We need a lid for the slanted top of a robot's turning column. Take the column's sloping face as Z = 0, with Y along its length. The face is an ellipse of 232 × 302 mm. Its opening reaches 101 mm to each side in X and 125 mm each way in Y, centred at Y −6. Six M5 threads lie at (±36, 122), (±100, 42) and (±75, −101). A gasket 0.85 mm thick when squeezed goes between.

Plugs, wires and an air hose rise through the opening to Z 34, the tallest of them within X ±45 and Y −90 to 20. The forearm folds down close over the lid, so keep it low. It carries no load beyond hands and knocks. Polishing dust and splashes must stay out (IP54). Fitters remove it to change belts. We build 300 a year, without permanent moulds.

The lid has to bridge a large oval opening, clear 34 mm of wiring and stay low. A domed shell does this, and at 300 a year without dies it is sand cast in A356.

The rim follows the column's ellipse, so no ledge collects dust. From there the sides lean in steadily to a crown 53 mm high, which also lets the pattern draw. Some 15 mm stays free above the wiring under the crown, and about 7 mm at X ±45, Y −90, where the dome already falls away. The wall is 5 mm at the crown and about 7 mm near the rim, where the gasket needs a seat. The underside is milled flat.

The screws would otherwise have to be as long as the dome is high at their places. Each sits instead in a scallop 12 mm wide, milled down to a seat 9 mm above the rim, so an M5 × 20 reaches its thread and a key comes straight in. Inside, the metal is left solid to 11 mm round each screw, so 5 mm remains behind the 6 mm radius of the scallop.

The model, in build123d:

```python
"""Shoulder cover. Z = 0 is its milled underside, which lies 0.85 above the column's face, on the squeezed gasket."""

import math
from typing import NamedTuple
from build123d import *

STOCK = 3  # left on cast faces that are machined
DRAFT = math.tan(math.radians(2))
PRINT = 35  # length of a core's print; this cover's core stands out of its opening by half of it
DRILL_POINT = 140
PITCH = {2.5: 0.45, 3: 0.5, 4: 0.7, 5: 0.8, 6: 1, 10: 1}  # ISO metric coarse; M10 is fine
CLEAR = {2.5: 2.9, 3: 3.4, 4: 4.5, 5: 5.5, 6: 6.6}  # ISO 273 medium


def polar(r, angle):
    return (r * math.cos(math.radians(angle)), r * math.sin(math.radians(angle)))


def top(z, frame=Plane.XY):
    return frame.offset(z)


def under(z, frame=Plane.XY):
    return Plane(frame.offset(z).origin, x_dir=frame.x_dir, z_dir=-frame.z_dir)


class Holes(NamedTuple):
    """A pattern of like holes. The normal of face points out of the metal."""
    face: Plane
    at: list
    d: float
    depth: float
    kind: str = "drilled"  # or "tapped", "reamed", "flat", or "sized": reamed to its bottom, in a jig
    head: tuple = None  # counterbore: diameter and depth
    sunk: float = 0  # countersink's diameter

    @property
    def drill(self):
        """Diameter and full depth of the drilled hole."""
        if self.kind == "tapped":
            return round(self.d - PITCH[self.d], 2), self.depth + 2 * PITCH[self.d]
        return (round(self.d - 0.2, 1), self.depth + 1) if self.kind == "reamed" else (self.d, self.depth)

    def places(self, frame, lift=0):
        """Where the screws of these holes bear."""
        return [frame * self.face.location * Pos(x, y, lift - (self.head[1] if self.head else 0)) for x, y in self.at]


COLUMN_R = 116
SLANT = 40
SLANT_HALF = round(COLUMN_R / math.cos(math.radians(SLANT)))
CAP_SCREWS_AT = [(side * x, y) for side in (1, -1) for x, y in ((36, 122), (100, 42), (75, -101))]
CAP_SEAT, CAP_SCALLOP = 9, 12
CAP_ROWS = [(-STOCK, -116.5, 116.5, -152, 152, 2), (8, -115, 115, -151, 148, 2), (24, -108, 108, -143, 138, 2.1), (38, -94, 94, -126, 120, 2.2), (48, -72, 72, -100, 92, 2.2), (53, -40, 40, -58, 52, 2.1)]
CAP_ROOM_ROWS = [(-5, -109, 109, -145, 144, 2), (8, -108, 108, -144, 141, 2), (23, -102, 102, -137, 132, 2.1), (35, -89, 89, -121, 115, 2.2), (43, -70, 70, -97, 89, 2.2), (48, -39, 39, -56, 50, 2.1)]


def outline(corners, plane=Plane.XY):
    """A closed sketch through corners (u, v), or (u, v, radius) where the corner is rounded."""
    points = [c[:2] for c in corners]
    if sum(a[0] * b[1] - b[0] * a[1] for a, b in zip(points, points[1:] + points[:1])) < 0:
        points.reverse()
    with BuildSketch(plane) as sketch:
        Polygon(*points, align=None)
        for corner in corners:
            if len(corner) == 3:
                fillet(sketch.vertices().sort_by_distance((*corner[:2], 0))[0], corner[2])
    return sketch.sketch


def turned(corners, on=Plane.XY):
    """A solid of revolution about the normal of a plane, from the corners (r, z) of its half section."""
    with BuildPart() as part:
        revolve(outline(corners, Plane(on.origin, x_dir=on.x_dir, z_dir=-on.y_dir)), Axis(on.origin, on.z_dir))
    return part.part


def section(z, x0, x1, y0, y1, fullness):
    """A superellipse at height z. It is widest at x = 0 and leans in from there, for draft."""
    points = []
    for k in range(40):
        u, v = polar(1, 9 * k - 90)
        size = (abs(u) ** fullness + abs(v) ** fullness) ** (-1 / fullness)
        x = u * size * (x1 if u > 0 else -x0)
        lean = DRAFT * abs(x) * min(fullness - 2, 1)
        points.append((x, v * size * ((y1 if v > 0 else -y0) - lean), z))
    return Face(Wire([Edge.make_spline([Vector(p) for p in points], periodic=True, parameters=list(range(41)))]))


def lofted(rows, count=20):
    """A smooth solid along z. The rows are first spread evenly on curves that never overshoot them."""
    steps = [math.hypot(b[0] - a[0], max(abs(v - u) for u, v in zip(a[1:5], b[1:5]))) for a, b in zip(rows, rows[1:])]
    rates = [[(v - u) / h for u, v in zip(a, b)] for a, b, h in zip(rows, rows[1:], steps)]
    slopes = [rates[0], *([2 * p * q / (p + q) if p * q > 0 else 0 for p, q in zip(a, b)] for a, b in zip(rates, rates[1:])), rates[-1]]
    sections = []
    for i in range(count):
        s, k = i * sum(steps) / (count - 1), 0
        while k < len(steps) - 1 and s > steps[k]:
            s, k = s - steps[k], k + 1
        t, h = s / steps[k], steps[k]
        sections.append(section(*((1 + 2 * t) * (1 - t) ** 2 * a + t * (1 - t) ** 2 * h * p + t * t * (3 - 2 * t) * b + t * t * (t - 1) * h * q
                                  for a, b, p, q in zip(rows[k], rows[k + 1], slopes[k], slopes[k + 1]))))
    with BuildPart() as part:
        loft(sections)
    return part.part


def ring(bore, outside, z0, z1, on=Plane.XY):
    return turned([(bore / 2, z0), (outside / 2, z0), (outside / 2, z1), (bore / 2, z1)], on)


def skim(face, d, height=3 * STOCK):
    """The cutter that takes the stock off a round face."""
    return ring(0, d, 0, height, face)


def drills(*patterns):
    """The cutters of hole patterns, with their drill points."""
    cutters = []
    for holes in patterns:
        d, depth = holes.drill
        point = 0 if holes.kind == "flat" else d / 2 / math.tan(math.radians(DRILL_POINT / 2))
        mouth = [(holes.d / 2, 0)]
        if holes.head:
            mouth = [(holes.head[0] / 2, 0), (holes.head[0] / 2, -holes.head[1]), (holes.d / 2, -holes.head[1])]
        if holes.sunk:
            mouth = [(holes.sunk / 2, 0), (holes.d / 2, (holes.d - holes.sunk) / 2)]
        step = [(holes.d / 2, -holes.depth), (d / 2, -holes.depth)] if d < holes.d else []
        cutter = turned([(0, 0), *mouth, *step, (d / 2, -depth), (0, -depth - point)])
        cutters += [holes.face.location * Pos(x, y) * cutter for x, y in holes.at]
    return cutters


def lugs(plane, at, r, reach):
    """Round-nosed lugs that run outward from each of the points."""
    with BuildSketch(plane) as sketch:
        for x, y in at:
            with Locations(Pos(x, y) * Rot(0, 0, math.degrees(math.atan2(y, x))) * Pos(reach / 2, 0)):
                SlotCenterToCenter(reach, 2 * r)
    return sketch.sketch


CAP_HOLES = Holes(top(CAP_SEAT), CAP_SCREWS_AT, CLEAR[5], CAP_SEAT + 0.5)


def shoulder_cover_core():
    with BuildPart() as part:
        add(lofted(CAP_ROOM_ROWS))
        split(bisect_by=top(-STOCK))
        extrude(lugs(top(-STOCK), CAP_SCREWS_AT, CAP_SCALLOP - 1, 20), 60, mode=Mode.SUBTRACT)
        for z, less in ((-STOCK, 4), (-PRINT / 2, 6)):
            with BuildSketch(top(z)):
                Ellipse(COLUMN_R - less, SLANT_HALF - less)
        loft(ruled=True)
    return part.part


def cap_scallops():
    return lugs(top(CAP_SEAT), CAP_SCREWS_AT, CAP_SCALLOP / 2, 24)


def frame(size, r, window=None, window_r=0, at=(0, 0)):
    with BuildSketch() as sketch:
        RectangleRounded(*size[:2], r)
        if window:
            with Locations(at):
                RectangleRounded(*window, window_r, mode=Mode.SUBTRACT)
    return sketch.sketch


with BuildPart() as part:
    add(lofted(CAP_ROWS))
    add(shoulder_cover_core(), mode=Mode.SUBTRACT)
    add(skim(under(0), 340), mode=Mode.SUBTRACT)
    extrude(cap_scallops(), CAP_ROWS[-1][0], mode=Mode.SUBTRACT)
    add(drills(CAP_HOLES), mode=Mode.SUBTRACT)

result = part.part
```
